Needed 100,000 times a year, this part closes the underside of an indoor quadcopter, shields its cell and air-cooled motors, and stands on the floor under a 30 N thumb, 7.5 N at each corner. In mm from the floor and the craft's centre, it meets the top cover at 11 on an X outline 11.9 out at the flanks with Ø9.5 ends on a 37 square, supports a 0.8 board from 10.2 with Ø1.2 screws 17.6 out on the diagonals, and clears a 17 x 20 cell that sits 0.4 forward of centre, hangs to 2.2 and may swell by 1, a rear switch 7.7 wide down to 8.8, a tail lamp under the board 6.3 left of centre, which shines out through the rear wall, and a Ø3 front lamp. At each end a Ø6 motor can has its rim at 3, a fragile cap 0.2 lower and two Ø0.6 leads; outside, the cover's lugs span 4.5 and, with a removable guard's barb, reach 5.1 from its axis below 12.7.

The lugs can hold this shell if it springs over them, which points to polypropylene. Each loop has 0.7 mm thick posts that bend 0.25 mm over a 3.2 mm length. They follow the loop's curve, so each is about 1.5 mm deep across the bend: 1.5 x 1.5 x 0.25 / 3.2² = 5.5% strain at most at assembly, and less at each guard change. This needs a grade that yields at 8% or more, and repeated guard changes must be tried on the first mouldings.

Injection moulding needs no slides, because the two mould halves meet in the cage windows and loops. Edges of cage windows and rear notches, where the halves shut, lean 3 degrees. Walls are 0.8 mm, but the board's recess thins the rim to about 0.7 mm at the flanks and 0.45 mm round the ends and beside the switch.

Four ribs, 1.8 mm wide at the bottom, surround each motor and meet in a foot, open to the air. Slopes at 60 degrees catch its steel rim after 0.3 mm, so the cap is never loaded. The inner rib ends in a ridge that parts the leads.

The belly box leaves 1.1 mm under the cell. A boss in each arm, tied to both side walls, carries the board and sinks the screw's head.

The part in CadQuery (millimetres):

```python
"""Lower shell."""

import math
import cadquery as cq

PITCH = 37  # between neighbouring shafts
POD_AT = PITCH / math.sqrt(2)  # centre to a shaft
SEAM = 11
DRAFT = 1
SHUT_OFF = 3  # the lean of a window's edges, along which the halves of the mould meet
PLAY, GAP, LEAD_IN = 0.1, 0.2, 0.3  # play where one side springs, gap where neither does
WAIST = 11.9  # centre to the middle of a flank
NECK_AT, NECK = 21.5, 2.7  # where an arm meets its pod, and its half width there
FULLNESS = 3.8  # of the sections: 2 is an ellipse
POD_R, NECK_BLEND = 4.75, 2
WALL = 0.8
TRAY, ARM_DEEP = 4.9, 2.8  # below the seam, at the centre and at the neck
BELLY_L, BELLY_W, BELLY_Z = 19.8, 22.8, 0.3
BELLY_R, BELLY_EDGE, BELLY_BLEND = 1.4, 0.6, 1.2
VENT_AT, VENT_W, VENT_ARC, VENT_D = 6, 2, 42, 5  # slots under the cell
FENCE_X, FENCE_Y, FENCE_T = -8.3, 4.6, 0.85  # two ribs keep the cell off the switch and carry the board's rear, either side of the charge socket on top of it
BOWL_Z, BOWL_R, BOWL_BORE = 8.8, 4.45, 3.7
RIB_W, RIB_IN, RIB_OUT, CROSS_TOP = 1.8, 3.15, 4.25, 1.2
FOOT_R, RIB_BLEND = 0.9, 0.9
WINDOW_FACETS = 12  # round the can; they leave the ribs' inner corners nearly square
RIB_SHIFT = 0.3  # the ribs along the arm stand this much further in
LEAD_WAY_W, LEAD_WAY_R, LEAD_WAY_CORNER = 4.8, 4.3, 1.2  # the leads rise either side of the inner rib
TROUGH_W, TROUGH_L, TROUGH_Z = 4.2, 6.3, 9.2  # and lie in a trough on their way to the pads
REST_GAP, REST_SLOPE = 0.3, 60  # a slope in each rib catches the can's steel rim if the motor is pushed down, and never its cap
LOOP_IN, LOOP_OUT, LOOP_W, LOOP_LOW, LOOP_TOP = 4.85, 5.55, 6.7, 8.9, 13.9
POST_ROOT, POST_BLEND = 9.7, 0.6  # the bowl is notched behind each post of a loop, which bends from here
WINDOW_W, WINDOW_TOP = 4.7, 12.9
BARB = 0.25  # how far the canopy's lugs and the guard's barb reach under the loop's bar
SCREW_AT = 17.6
SCREW_Z = 8.9
CLEAR_D, SINK_D, TIE_W = 1.6, 2.7, 1.6
CAN_D, CAN_L, CAN_TOP = 6, 12, 15
CAN_END = CAN_TOP - CAN_L
BOARD_T, BOARD_IN, BOARD_RING = 0.8, 0.9, 4
BOARD_BACK = -11.8  # the rear edge runs straight past the switch, and carries its outer tabs
BOARD_Z = SEAM - BOARD_T
LAMP_D = 3
LAMP_L = 5.3
LAMP_X = 9.3
LEG = 0.5
LAMP_Z = SEAM + LEG / 2
SWITCH_L = 2.7
SWITCH_H = 1.4
SWITCH_X = -10.2
TABS_W = 7.7
SLOT_W, SLOT_Z = TABS_W + 2 * GAP, BOARD_Z - SWITCH_H - GAP
TAIL_Y = 6.3
TAIL_WINDOW = 2
AHEAD = (False, True, False)


def tan(degrees):
    return math.tan(math.radians(degrees))


def arms(radius, z=0):
    """A place on each arm, with its x pointing outward."""
    return cq.Workplane(origin=(0, 0, z)).polarArray(radius, 45, 360, 4)


def on_arms(part, radius=POD_AT):
    """A copy of the part on each arm."""
    return arms(radius).eachpoint(lambda place: part.val().moved(place))


def flare(inset):
    """The flanks are hyperbolas, y^2 = waist^2 + flare * x^2, through the waist and the neck."""
    x, y = (NECK_AT - NECK + inset) / math.sqrt(2), (NECK_AT + NECK - inset) / math.sqrt(2)
    return (y * y - (WAIST - inset) ** 2) / (x * x)


def pillow(centre, neck, side, inset=0.0):
    """The four-armed dome above (side 1) or below (-1) the seam, out to the shafts. With an inset it is the room inside, and passes the seam."""
    past = 0.3 if inset else 0
    waist, k, n = WAIST - inset, flare(inset), FULLNESS
    centre, neck = centre - inset + past, neck - inset + past
    at_neck = NECK_AT / math.sqrt(2 * waist ** 2 + k * NECK_AT ** 2)
    lift = neck / (1 - at_neck ** n) ** (2 / n) - centre
    arch = []
    for step in range(25):
        across, up = math.cos(math.pi * step / 24), abs(math.sin(math.pi * step / 24))
        size = (abs(across) ** n + up ** n) ** (1 / n)
        arch.append((across / size * (1 - 0.02 * up / size), up / size))

    def point(s, rise_s, t, rise_t):
        spread = waist / math.sqrt(1 - (k * s * t) ** 2)
        high = (centre + lift * (s * t / at_neck ** 2) ** 2) * rise_s * rise_t
        return cq.Vector(s * spread * math.sqrt(1 + k * t * t), t * spread * math.sqrt(1 + k * s * s), SEAM + side * (high - past))

    skin = cq.Face.makeSplineApprox([[point(*a, *b) for a in arch] for b in arch], tol=0.005, maxDeg=5)
    lid = cq.Face.makeFromWires(skin.outerWire())
    dome = cq.Solid.makeSolid(cq.Shell.makeShell([skin, lid])).fix()
    return cq.Workplane(obj=dome).intersect(cq.Workplane().cylinder(4 * SEAM, POD_AT))


def board_outline(grow=0.0):
    """An X with a ring at each tip."""
    inset = BOARD_IN - grow
    reach = PITCH / 2 - 2
    flank = [(x, math.sqrt((WAIST - inset) ** 2 + flare(inset) * x * x)) for x in (reach * step / 6 for step in range(-6, 7))]
    outline = cq.Workplane(origin=(0, 0, BOARD_Z)).moveTo(*flank[0])
    for _ in range(4):
        outline = outline.spline(flank[1:], includeCurrent=True)
        flank = [(y, -x) for x, y in flank]
        outline = outline.lineTo(*flank[0])
    rings = arms(POD_AT, BOARD_Z).circle(BOARD_RING + grow).extrude(BOARD_T)
    rear = cq.Workplane(origin=(BOARD_BACK - grow, 0, BOARD_Z)).box(WAIST, WAIST, BOARD_T, centered=AHEAD)
    return outline.close().extrude(BOARD_T).union(rings).union(rear)


def lamp_way(side):
    """The lamp's notch in the canopy (1) or the lower shell (-1), open to the seam."""
    width = LAMP_D + 2 * GAP
    return cq.Workplane("YZ", origin=(LAMP_X, 0, LAMP_Z - side)).slot2D(2 + width, width, 90).extrude(LAMP_L)


def rear_ways():
    """The notches for the switch and the tail lamp."""
    switch = (
        cq.Workplane(origin=(0, 0, SLOT_Z))
        .center(SWITCH_X + SWITCH_L / 2 + GAP - 5 / 2, 0)
        .rect(5, SLOT_W)
        .extrude(3, taper=-SHUT_OFF)
    )
    tail = (
        cq.Workplane(origin=(0, 0, SLOT_Z + 0.5))
        .center(-WAIST, TAIL_Y)
        .rect(5, TAIL_WINDOW)
        .extrude(3, taper=-SHUT_OFF)
    )
    return switch.union(tail)


def belly(inset=0.0, top=SEAM - 1):
    plan = cq.Sketch().rect(BELLY_L - 2 * inset, BELLY_W - 2 * inset).vertices().fillet(BELLY_R - inset)
    return (
        cq.Workplane(origin=(0, 0, BELLY_Z + inset))
        .placeSketch(plan)
        .extrude(top - BELLY_Z - inset, taper=-DRAFT)
        .faces("<Z").edges().fillet(0.3 if inset else BELLY_EDGE)
    )


def bowl_bore():
    """The opening of a bowl, with the way for the leads."""
    lead_way = (
        cq.Workplane(origin=(-LEAD_WAY_R, 0, 0))
        .box(LEAD_WAY_R, LEAD_WAY_W, SEAM, centered=AHEAD)
        .edges("|Z").fillet(LEAD_WAY_CORNER)
    )
    return cq.Workplane().circle(BOWL_BORE).extrude(SEAM).union(lead_way)


def trough():
    """The leads' way from a bowl to their pads."""
    return (
        cq.Workplane(origin=(-TROUGH_L, 0, TROUGH_Z))
        .box(TROUGH_L, TROUGH_W, SEAM - TROUGH_Z, centered=AHEAD)
        .faces("<Z").edges("|X").fillet(0.6)
    )


def cage_bore():
    """The room for the can between the ribs, over the slope that catches its rim. It has a flat at each rib, and leaning facets across the windows."""
    foot = CAN_D / 2 + PLAY - (CAN_END - CROSS_TOP) * tan(SHUT_OFF)
    base = cq.Workplane(origin=(0, 0, CROSS_TOP))
    bore = base.polygon(WINDOW_FACETS, 2 * foot / math.cos(math.pi / WINDOW_FACETS)).extrude(SEAM, taper=-SHUT_OFF)
    flats = cq.Workplane(origin=(0, 0, CROSS_TOP)).rect(2 * RIB_IN, 2 * RIB_IN).extrude(SEAM, taper=-DRAFT)
    bore = bore.intersect(flats)
    low, high = (CAN_D / 2 + (z - CAN_END + REST_GAP) / tan(REST_SLOPE) for z in (0, CAN_TOP))
    for plane in ("XZ", "YZ"):
        slopes = (
            cq.Workplane(plane)
            .polyline([(-low, 0), (low, 0), (high, CAN_TOP), (-high, CAN_TOP)])
            .close()
            .extrude(CAN_D, both=True)
        )
        bore = bore.intersect(slopes)
    return bore


def bowl():
    """The rim of a cage, blended into its arm and arched over the windows between the ribs."""
    middle = (RIB_W + SEAM) / 2
    windows = (
        cq.Workplane()
        .pushPoints([(middle, middle), (middle, -middle)])
        .rect(SEAM, SEAM)
        .extrude(BOWL_Z)
        .union(cq.Workplane().center(-middle, 0).rect(SEAM, 2 * SEAM).extrude(BOWL_Z))
        .faces(">Z").edges().fillet(RIB_BLEND)
    )
    inside = [(-POD_R - 1.5 * NECK_BLEND, NECK + PLAY), (-POD_R + NECK_BLEND, NECK - PLAY)]
    corners = [(x, -y) for x, y in inside] + inside[::-1]
    plan = (
        cq.Sketch()
        .circle(POD_R)
        .polygon(corners + corners[:1])
        .clean()
        .vertices(cq.selectors.BoxSelector((-POD_R, -POD_R, -1), (0, POD_R, 1)))
        .fillet(NECK_BLEND)
        .reset()
        .wires()
        .val()
    )
    deep = SEAM - BOWL_Z + RIB_BLEND - GAP
    foot = plan.offset2D(-deep * (POD_R - BOWL_R) / (SEAM - BOWL_Z), "intersection")[0]
    rim = cq.Solid.makeLoft([plan.translate(cq.Vector(0, 0, SEAM)), foot.translate(cq.Vector(0, 0, SEAM - deep))])
    return cq.Workplane(obj=rim).faces("<Z").edges().fillet(0.6).cut(windows)


def cage():
    """Four ribs that meet in a cross under the motor. They carry a landing round the motor, into the bowl."""

    def drafted(plane, half):
        top = half + BOARD_Z * tan(DRAFT)
        return (
            cq.Workplane(plane)
            .polyline([(-half, 0), (half, 0), (top, BOARD_Z), (-top, BOARD_Z)])
            .close()
            .extrude(CAN_D, both=True)
        )

    frame = (
        drafted("XZ", RIB_OUT)
        .intersect(drafted("YZ", RIB_W / 2))
        .faces("<Z").edges("|Y").fillet(FOOT_R)
    )
    frame = (
        frame.edges()
        .filter(lambda edge: abs(edge.Center().y) > RIB_W / 4 and edge.Center().z < BOARD_Z - PLAY)
        .fillet(0.45)
    )
    lead_in = cq.Solid.makeCone(RIB_IN, RIB_IN + LEAD_IN + PLAY, 3 * LEAD_IN, cq.Vector(0, 0, BOARD_Z - 3 * LEAD_IN))
    ridge_top = BOARD_Z - LEAD_IN
    ridge_side = ridge_top - RIB_W * tan(40)
    ridge = (  # the inner rib ends in a ridge, which parts the two leads as the shell closes
        cq.Workplane("YZ", origin=(-RIB_W, 0, 0))
        .polyline([(0, ridge_top), (-RIB_W, ridge_side), (-RIB_W, SEAM), (RIB_W, SEAM), (RIB_W, ridge_side)])
        .close()
        .extrude(-RIB_OUT)
    )
    return (
        frame.translate((-RIB_SHIFT, 0, 0))
        .union(frame.rotate((0, 0, 0), (0, 0, 1), 90))
        .cut(cage_bore())
        .cut(cq.Workplane(obj=lead_in))
        .cut(ridge)
    )


def post_face(z):
    """The radius of a loop's inner face, which has draft from the bar down."""
    return LOOP_IN - (WINDOW_TOP + GAP - z) * tan(DRAFT)


def post_notches():
    """The notches in the bowl behind the two posts of a loop, rounded at the posts' roots."""
    room = cq.Solid.makeCone(post_face(POST_ROOT), post_face(SEAM), SEAM - POST_ROOT, cq.Vector(0, 0, POST_ROOT))
    return (
        cq.Workplane(obj=room)
        .faces("<Z").edges().fillet(POST_BLEND)
        .intersect(cq.Workplane(origin=(RIB_W, 0, 0)).box(LOOP_OUT, LOOP_W + 2 * PLAY, SEAM, centered=AHEAD))
        .cut(cq.Workplane().box(LOOP_OUT, WINDOW_W - 2 * PLAY, SEAM, centered=AHEAD))
    )


def loop():
    """The clip that rises over the canopy's pod."""
    outline = (
        cq.Workplane(origin=(0, 0, LOOP_TOP - SEAM))
        .box(2 * LOOP_OUT, LOOP_W, SEAM, centered=AHEAD)
        .edges("|X").fillet(1)
    )
    window = (
        cq.Workplane(origin=(0, 0, WINDOW_TOP - SEAM))
        .box(2 * LOOP_OUT, WINDOW_W, SEAM, centered=AHEAD)
        .edges("|X").fillet(GAP)
    )
    return (
        cq.Workplane("XZ")
        .polyline([
            (BOWL_R - 0.4, LOOP_LOW), (POD_R, LOOP_LOW), (LOOP_OUT - PLAY / 2, POST_ROOT + GAP), (LOOP_OUT, SEAM), (LOOP_OUT - PLAY / 2, LOOP_TOP),
            (LOOP_IN + BARB + PLAY, LOOP_TOP), (LOOP_IN, WINDOW_TOP + GAP), (post_face(SEAM), SEAM), (BOWL_R - 0.4, SEAM),
        ])
        .close()
        .revolve(360, (0, 0, 0), (0, 1, 0))
        .intersect(outline.cut(window))
    )


def vent():
    """A slot along an arc, across the x axis."""

    def at(radius, angle):
        return radius * math.cos(math.radians(angle)), radius * math.sin(math.radians(angle))

    inner, outer, half = VENT_AT - VENT_W / 2, VENT_AT + VENT_W / 2, VENT_ARC / 2
    return (
        cq.Workplane()
        .moveTo(*at(inner, -half))
        .threePointArc(at(inner, 0), at(inner, half))
        .tangentArcPoint(at(outer, half), relative=False)
        .threePointArc(at(outer, 0), at(outer, -half))
        .tangentArcPoint(at(inner, -half), relative=False)
        .close()
        .extrude(BELLY_Z + WALL + PLAY)
    )


def make_lower_shell():
    fence_plan = (
        cq.Sketch()
        .push([(FENCE_X - 5 / 2, FENCE_Y), (FENCE_X - 5 / 2, -FENCE_Y)])
        .rect(5, FENCE_T)
        .reset()
        .vertices()
        .fillet(LEAD_IN)
    )
    lead_in = (  # lead-in for the cell
        cq.Workplane()
        .box(3, BELLY_W, 2 * LEAD_IN + GAP)
        .rotate((0, 0, 0), (0, 1, 0), 60)
        .translate((FENCE_X, 0, BOARD_Z))
    )
    fences = (
        cq.Workplane(origin=(0, 0, BELLY_Z))
        .placeSketch(fence_plan)
        .extrude(BOARD_Z - BELLY_Z, taper=DRAFT / 2)
        .cut(lead_in)
    )
    room = (
        pillow(TRAY, ARM_DEEP, -1, WALL)
        .union(belly(WALL, SEAM + 0.2))
        .cut(fences)
        # a boss in each arm, tied to both walls, carries the board
        .cut(arms(SCREW_AT, BOARD_Z).circle(SINK_D / 2 + WALL).extrude(-TRAY))
        .cut(arms(SCREW_AT, BOARD_Z).rect(TIE_W, 4 * NECK).extrude(-TRAY))
    )
    # the belly meets the tray between the tray's floor and the belly's top
    meeting = cq.selectors.BoxSelector((-WAIST, -WAIST, SEAM - TRAY), (WAIST, WAIST, SEAM - 1))
    shell = (
        pillow(TRAY, ARM_DEEP, -1)
        .union(belly())
        .edges(meeting).fillet(BELLY_BLEND)
        .union(on_arms(bowl()))
        .cut(room)
        .cut(on_arms(bowl_bore()))
        .cut(on_arms(trough()))
        .union(on_arms(cage()))
        .union(on_arms(loop()))
        .cut(on_arms(post_notches()))
        .cut(board_outline(GAP))
        .cut(rear_ways())
        .cut(lamp_way(-1))
    )
    return (
        shell
        .cut(arms(SCREW_AT, SCREW_Z).circle(SINK_D / 2).extrude(-TRAY))
        .cut(arms(SCREW_AT, SCREW_Z).circle(CLEAR_D / 2).extrude(SEAM - SCREW_Z))
        .cut(cq.Workplane().circle(VENT_D / 2).extrude(BELLY_Z + WALL + PLAY))
        .cut(on_arms(vent(), 0))
    )


result = make_lower_shell()
```
